Two of these shafts pass the drive of a robot's tool axis across its bending wrist, 300 a year in all, each running in packed grease at 2,160 rpm with torque of up to 60 N m in both directions, 22 N m of it lasting. Measured outward from the apex of its mitre gear, each carries that gear (module 2.5, 20 teeth, 11 mm wide, 20 mm bore, 6 × 6 × 18 mm key centred at 30 mm, hub's end at 40 mm, tooth side at about 19 mm), two bearings with 20 mm bores at 40 to 52 and 112 to 124 mm, and a spur gear of 20 mm bore from 124 to 148 mm with a like key centred at 136 mm. The spur gear goes on last and is kept on by a 3 mm washer and an M6 × 16 screw, which must not squeeze the bearings; a cover leaves 11.8 mm beyond the gear.

Everything on the shaft has a 20 mm bore, so it needs no steps. I saw it from hardened shaft bar and grind it to 20.012 mm, a light press in the bearings. Turning shoulders would add work and place nothing that the gears' hubs don't already place.

It runs from 19 to 148.2 mm. The last 0.2 mm stands out of the spur gear, so the washer is clamped on the shaft's end and the screw doesn't load the bearings.

The keyseats are 3.5 mm deep. Taken as a round bar of 16.5 mm there, the shaft sees 60,000 / 882 = 68 MPa of shear. The mitre gear bends it too: at the middle of their width, 21.1 mm from the axis and from the apex, its teeth push 60,000 / 21.1 = 2,840 N sideways. That is 17.9 mm from the inner keyseat's end at 39 mm, and makes 2,840 × 17.9 / 441 = 115 MPa. Together it's √(115² + 3 × 68²) = 165 MPa, about half of what the bar's core yields at. The bending reverses with every half turn, and the keyseat's end about doubles it, but at the lasting 22 N m that is only some 85 MPa. The keys are harder pressed: 6,000 N on 12 × 2.5 mm is 200 MPa, at peak torque only.

The M6 thread is 16 mm deep. The screw reaches 13 mm in, so it clamps before it bottoms. The hole leaves 3.5 mm of metal below the outer keyseat.

The part in CadQuery (millimetres):

```python
"""Transfer shaft."""

import cadquery as cq

press = 0.012
key_width, key_length, key_sunk = 6, 18, 3.5
shaft_d = 20
mitre_tip, mitre_key = 19, 30  # from the apex: where a small mitre's shaft ends, and the middle of its key
transfer_end = 148
transfer_proud = 0.2  # the shaft stands out of its gear, so that the end screw doesn't load the bearings
transfer_span, transfer_keys = (mitre_tip, transfer_end + transfer_proud), (mitre_key, 136)
tap_d, tap_depth = 6, 16

d = shaft_d + press
start, end = transfer_span

# Keyseats on +x
keyseats = (
    cq.Workplane("YZ", origin=(shaft_d / 2 - key_sunk, 0, 0))
    .pushPoints([(0, z) for z in transfer_keys])
    .slot2D(key_length, key_width, 90)
    .extrude(key_sunk + 1)
)

result = (
    cq.Workplane("XY", origin=(0, 0, start))
    .circle(d / 2)
    .extrude(end - start)
    .cut(keyseats)
    .faces(">Z")
    .workplane(origin=(0, 0, end))
    .hole(tap_d, tap_depth)
)
```
